A straight bar slides under oil to change the taps of three 10 kV windings at once. Let x start at the middle phase. Three copper bridges, each 26 x 10 mm and 13 mm thick with round ends, sit at x -120, 0 and 120. Springs, 10 mm long at 22 N, push them out against contacts 2 mm behind the bar's rear face. The bridges need 2 mm of give. Four guides, 8 mm thick, at x ±60 and ±180 have openings 20.5 mm high; front to rear the bar has 16 mm. It travels 32 mm each way, driven with 40 N by a rack of 16 x 20 mm section. The rack's lower half is cut away from x 170 to 200, with 4 mm upright pins at x 178 and 192. Up to 10 kV stands between the bridges. Oil to 100 °C; 600 a year.

The bar must insulate 10 kV along its own surface and stay straight in hot oil, which glass-epoxy laminate does. It is milled from plate, 16 x 20 mm in section and 413 mm long.

Three pockets in the rear face hold the bridges with 0.1 mm all round. They are 13 mm deep. A bridge 13 mm thick that stands 2 mm out then has 2 mm left to give, and 3 mm of floor remain behind its spring. Above and below each pocket 4.9 mm are left.

The left end lies at x -213. At full travel to the right it reaches x -181, so 5 mm of it still rest in the last guide. A bar 6 mm shorter would drop out and could catch on its way back.

At the right end the upper half is cut away over 30 mm, to lap with the rack. Two 4.1 mm holes take the pins, with room for adhesive.

CAD program (FreeCAD, mm):

```python
"""Tap slide. Here the middle phase lies at x -115, so each x is 115 less than in the brief."""

import FreeCAD as App
import Part
from FreeCAD import Vector

PIN_D = 4
DOWEL_HOLE = 4.1
SWITCH_X, TAP_GROUP_PITCH = -115, 120
TAP_GROUP_X = (SWITCH_X - TAP_GROUP_PITCH, SWITCH_X, SWITCH_X + TAP_GROUP_PITCH)
SLIDE_X, RACK_X, SLIDE_T, SLIDE_H, BRIDGE_PLAY = (-328, 85), (55, 188), 16, 20, 0.1
RACK_PIN_X = (RACK_X[0] + 2 * PIN_D, SLIDE_X[1] - 2 * PIN_D)
BRIDGE_SIZE = (26, 10)
BRIDGE_POCKET = 13


def lapped_bar(ends, cut_away):
    """Slide and rack meet in a half lap, bonded with epoxy and dowelled."""
    bar = Part.makeBox(ends[1] - ends[0], SLIDE_T, SLIDE_H, Vector(ends[0], -SLIDE_T / 2, -SLIDE_H / 2))
    lap = Part.makeBox(SLIDE_X[1] - RACK_X[0], SLIDE_T, SLIDE_H, Vector(RACK_X[0], -SLIDE_T / 2, cut_away))
    holes = [Part.makeCylinder(DOWEL_HOLE / 2, SLIDE_H, Vector(x, 0, -SLIDE_H / 2)) for x in RACK_PIN_X]
    return bar.cut(lap).cut(holes)


def bridge_pocket(x):
    length, width = [size + 2 * BRIDGE_PLAY for size in BRIDGE_SIZE]
    r = width / 2
    a = length / 2 - r
    y = SLIDE_T / 2
    outline = Part.Wire([
        Part.LineSegment(Vector(x - a, y, -r), Vector(x + a, y, -r)).toShape(),
        Part.Arc(Vector(x + a, y, -r), Vector(x + a + r, y, 0), Vector(x + a, y, r)).toShape(),
        Part.LineSegment(Vector(x + a, y, r), Vector(x - a, y, r)).toShape(),
        Part.Arc(Vector(x - a, y, r), Vector(x - a - r, y, 0), Vector(x - a, y, -r)).toShape(),
    ])
    return Part.Face(outline).extrude(Vector(0, -BRIDGE_POCKET, 0))


bar = lapped_bar(SLIDE_X, 0)

result = bar.cut([bridge_pocket(x) for x in TAP_GROUP_X])
Part.show(result)
```
